- Job: hold a small winding spool in front of a gearmotor, and guide the two 0.8 mm cords that it winds in and pays out.
- Datum: spool axis, middle of the drum.
- Spool: drum 6.4 mm long between 8.6 mm flanges, on two F684 bearings (9 mm outside) whose flange seats are 11.7 mm apart.
- Motor plate: a seat for the inner bearing's 10.3 mm flange, and an M2 thread 7.4 mm behind the axis.
- Cords leave forward, 2.5 mm to each side of the axis and 0.5 mm above and below the middle. One sheath ends in a hollow M3 x 8 adjuster. The other ends in a sliding plunger of 4.44 mm, on a spring that starts 5.6 mm from the axis; an M1.6 screw 10.8 mm from the axis limits it.
- Cords must be renewable with the bearings in place.
- Pull: 240 N, 290 at peak.
- Units stand 17 mm apart across the plate and 34 along it, each turned 45° to it, which leaves 12 mm for a unit's width. They serve left and right plates.
- 1,600 a year.

Slack cord must not climb off the drum. The housing therefore closes round the spool: its 9.02 mm bore leaves 0.21 mm at the flanges, too little for a 0.8 mm cord. The same bore seats both bearings, so they are in line.

A window 7 mm long and as wide as the drum opens each flank. Through it a cord is anchored and wound without pulling the spool.

The body is 11 mm wide, which leaves 1 mm round the bearings. Its foot ends 13 mm from the axis and holds the adjuster's thread and the plunger's bore side by side. Past 6 mm the foot is thinned to 8 mm. On one of the two plates the stop screw's side faces the plate, and the 1.7 mm taken off there lets the screw's 1.6 mm head clear it. The 2 mm off the other side saves weight. That still leaves 1.1 mm over the plunger, and 2.4 mm on the other side for the stop screw's thread.

The bearing's flange locates it on the plate, so one M2 screw in a rounded tail is enough. Turned over, it serves the other plate.

Even at 1,600 a year a casting would need every bore and thread cut. Milling 7075 does it all, and tumbling takes off the outer burrs. It does not reach the inner mouths of the two cord holes, which are drawn sharp. A cord would fray there, for it wanders up to 0.8 mm along the drum, and the hole leaves it only 0.15 mm to each side. Both mouths must be rounded by 0.1 mm, with abrasive cord drawn through them, before a cord goes in.

The model, in CadQuery:

```python
"""Spool housing. It closes round the spool's flanges, so that no turn of cord can leave the drum. Through its windows the cords are anchored, wound and renewed. Its middle lies on z = 0, and it fits either way up."""

import math
import cadquery as cq

CORD_HOLE = 1.1
LEAD_IN = 0.3
SLIP = 0.02
SPOOL_BEARING = (4, 9, 2.5, 10.3, 0.6)  # F684: bore, outside, width, flange across and thick. 225 N static; the nearer of the two takes 195 N at the current limit
SPOOL_R = 2.5
SPOOL_DRUM = 6.4
HOUSING_W = 11
HOUSING_H = 11.7
HOUSING_FOOT = 13
HOUSING_TAIL = -7.4
HOUSING_TAIL_R = 3
HOUSING_SINK = 3
HOUSING_STEP, HOUSING_RELIEF = 6, (1.7, 2)  # past this step the foot is thinner: on the stop screw's side, and on the other
WINDOW_L, WINDOW_R = 7, 2.1  # in both flanks, as wide as the drum
CORD_LEVEL = 0.5
ADJUSTER_L = 8
ADJUSTER_OUT = 1
PLUNGER_BORE = 4.5
PLUNGER_FLOOR = 5.6
PLUNGER_CUP = 3.2
PLUNGER_SCREW_Y = 10.8

PITCH = {1.6: 0.35, 2: 0.4, 2.5: 0.45, 3: 0.5, 4: 0.7, 6: 1}
CLEARANCE = {1.6: 1.8, 2: 2.2, 2.5: 2.7, 3: 3.4, 4: 4.5, 6: 6.6}


def cord_seat(way, y):
    """A point on the line of one cord in its housing: -1 bends the joint and has the adjuster, 1 has the plunger."""
    return way * SPOOL_R, y, way * CORD_LEVEL


def turned(seat, *points):
    """A solid of revolution about the line along y through the seat, from its (radius, depth) corners."""
    return (
        cq.Workplane("XY", origin=seat)
        .polyline([(r, -depth) for r, depth in points])
        .close()
        .revolve(360, (0, 0, 0), (0, 1, 0))
    )


FOOT_FACES = HOUSING_RELIEF[0] - HOUSING_H / 2, HOUSING_H / 2 - HOUSING_RELIEF[1]

half = HOUSING_W / 2
lean = math.asin((half - HOUSING_TAIL_R) / -HOUSING_TAIL)
tail_x, tail_y = HOUSING_TAIL_R * math.cos(lean), HOUSING_TAIL - HOUSING_TAIL_R * math.sin(lean)
flank_x, flank_y = half * math.cos(lean), -half * math.sin(lean)
mid_x, mid_y = half * math.cos(lean / 2), -half * math.sin(lean / 2)

body = (
    cq.Workplane("XY")
    .moveTo(half, HOUSING_FOOT)
    .lineTo(half, 0)
    .threePointArc((mid_x, mid_y), (flank_x, flank_y))
    .lineTo(tail_x, tail_y)
    .threePointArc((0, HOUSING_TAIL - HOUSING_TAIL_R), (-tail_x, tail_y))
    .lineTo(-flank_x, flank_y)
    .threePointArc((-mid_x, mid_y), (-half, 0))
    .lineTo(-half, HOUSING_FOOT)
    .close()
    .extrude(HOUSING_H / 2, both=True)
)

# The bearings' bore, with a lead-in at both mouths
bore = cq.Workplane("XY").circle((SPOOL_BEARING[1] + SLIP) / 2).extrude(HOUSING_H, both=True)
body = body.cut(bore).edges(cq.selectors.RadiusNthSelector(1)).chamfer(LEAD_IN)

# The windows, and the thinner foot
window = (
    cq.Workplane("YZ")
    .rect(WINDOW_L, SPOOL_DRUM)
    .extrude(HOUSING_W, both=True)
    .edges("|X")
    .fillet(WINDOW_R)
)
body = body.cut(window)
for z, thick in ((-HOUSING_H / 2, HOUSING_RELIEF[0]), (FOOT_FACES[1], HOUSING_RELIEF[1])):
    relief = (
        cq.Workplane("XY")
        .box(2 * HOUSING_W, HOUSING_FOOT - HOUSING_STEP, thick, centered=(True, False, False))
        .translate((0, HOUSING_STEP, z))
    )
    body = body.cut(relief)

# The tail's screw hole, sunk on both sides
tail = cq.Workplane("XY", origin=(0, HOUSING_TAIL, 0))
body = body.cut(tail.circle(CLEARANCE[2] / 2).extrude(HOUSING_H, both=True))
for z in (-HOUSING_H / 2, HOUSING_H / 2 - HOUSING_SINK):
    body = body.cut(tail.workplane(offset=z).circle(4.2 / 2).extrude(HOUSING_SINK))

# The adjuster's M3 thread, drilled on past its depth to the drill's point
thread = ADJUSTER_L - ADJUSTER_OUT + 0.5
core = (3 - PITCH[3]) / 2
drilled = thread + 1.5 * PITCH[3] + 0.1
adjuster = turned(
    cord_seat(-1, HOUSING_FOOT),
    (0, 0),
    (3 / 2, 0),
    (3 / 2, thread),
    (core, thread),
    (core, drilled),
    (0, drilled + core * math.tan(math.radians(31))),
)
body = body.cut(adjuster)

# The plunger's flat-bottomed bore, with its lead-in
plunger = turned(
    cord_seat(1, HOUSING_FOOT),
    (0, 0),
    (PLUNGER_BORE / 2 + LEAD_IN, 0),
    (PLUNGER_BORE / 2, LEAD_IN),
    (PLUNGER_BORE / 2, HOUSING_FOOT - PLUNGER_FLOOR),
    (0, HOUSING_FOOT - PLUNGER_FLOOR),
)
body = body.cut(plunger)

# The plunger's stop screw
screw = (
    cq.Workplane("XY", origin=(SPOOL_R, PLUNGER_SCREW_Y, FOOT_FACES[0]))
    .circle(1.6 / 2)
    .extrude(CORD_LEVEL - PLUNGER_CUP / 2 - FOOT_FACES[0])
)
body = body.cut(screw)

# The cords' holes
cords = (
    cq.Workplane("XZ", origin=(0, HOUSING_FOOT, 0))
    .pushPoints([(way * SPOOL_R, way * CORD_LEVEL) for way in (1, -1)])
    .circle(CORD_HOLE / 2)
    .extrude(HOUSING_FOOT - SPOOL_R)
)

result = body.cut(cords)
```
